A farm drone of 13.4 kg stands on two long runners and lands in stubble, grass and mud. This part is one runner. 200 are needed a year.

Datum: the craft's middle, along its length.
- Legs: two clamps per runner, bored 18.1 mm on one straight line, centred about 164 mm ahead and 164 mm behind. Each grips up to 25 mm to either side of its centre. The runner is slid through both from one end.
- The clamps are 24 mm across outside and stand on firm ground.
- Load: a touchdown at 1.2 m/s brings about 600 N on one runner. In soft ground it is spread between the clamps.
- The craft may drift forward as it lands, and must not dig in or tip.
- Wet soil and spray must stay out of it.

The clamps ask for an 18 mm round bar or tube. Tube is the lighter choice, and the load sets its wall. 600 N spread over the 328 mm between the clamps bends it with 600 x 328 / 8 = 24.6 N m. With a 0.8 mm wall the modulus is 178 mm³, so the stress is 138 MPa, half of what 6061-T6 yields at.

The straight part runs from 305 mm behind the middle to 243 mm ahead. It reaches well past both clamps, so in soft ground the craft doesn't rock over its legs. On firm ground the craft stands on the clamps, with the runner (24 - 18) / 2 = 3 mm clear, and can tip by up to 3° before the runner catches it.

The front is bent up by 35° on a 90 mm radius and runs on for 30 mm. That lifts the tip by 33 mm, so a drifting craft rides over stubble. The radius is five times the tube's diameter, which a thin wall takes without folding. The rear stays straight, so the tube can be slid through both clamps from there.

Clear anodising protects it from soil and spray. Both ends are cut square, for plugs.

CAD program (FreeCAD, mm):

```python
"""Skid."""

import math
import FreeCAD as App
import Part
from FreeCAD import Vector

LEG_D = 18
SKID_WALL = 0.8
SKID_REAR, SKID_FRONT, SKID_BEND_R, SKID_RISE, SKID_TIP = 305, -243, 90, 35, 30


def disc(radius):
    circle = Part.makeCircle(radius, Vector(0, SKID_REAR, 0), Vector(0, -1, 0))
    return Part.Face(Part.Wire(circle))


section = disc(LEG_D / 2).cut(disc(LEG_D / 2 - SKID_WALL)).Faces[0]
run = Vector(0, SKID_FRONT - SKID_REAR, 0)
straight = section.extrude(run)

# the front bends upwards about an axis across the skid
front = section.translated(run)
bend_centre = Vector(0, SKID_FRONT, SKID_BEND_R)
bend_axis = Vector(-1, 0, 0)
bend = front.revolve(bend_centre, bend_axis, SKID_RISE)

rise = math.radians(SKID_RISE)
tip = front.rotated(bend_centre, bend_axis, SKID_RISE).extrude(
    Vector(0, -SKID_TIP * math.cos(rise), SKID_TIP * math.sin(rise))
)

skid = straight.multiFuse([bend, tip]).removeSplitter()

result = skid
Part.show(result)
```
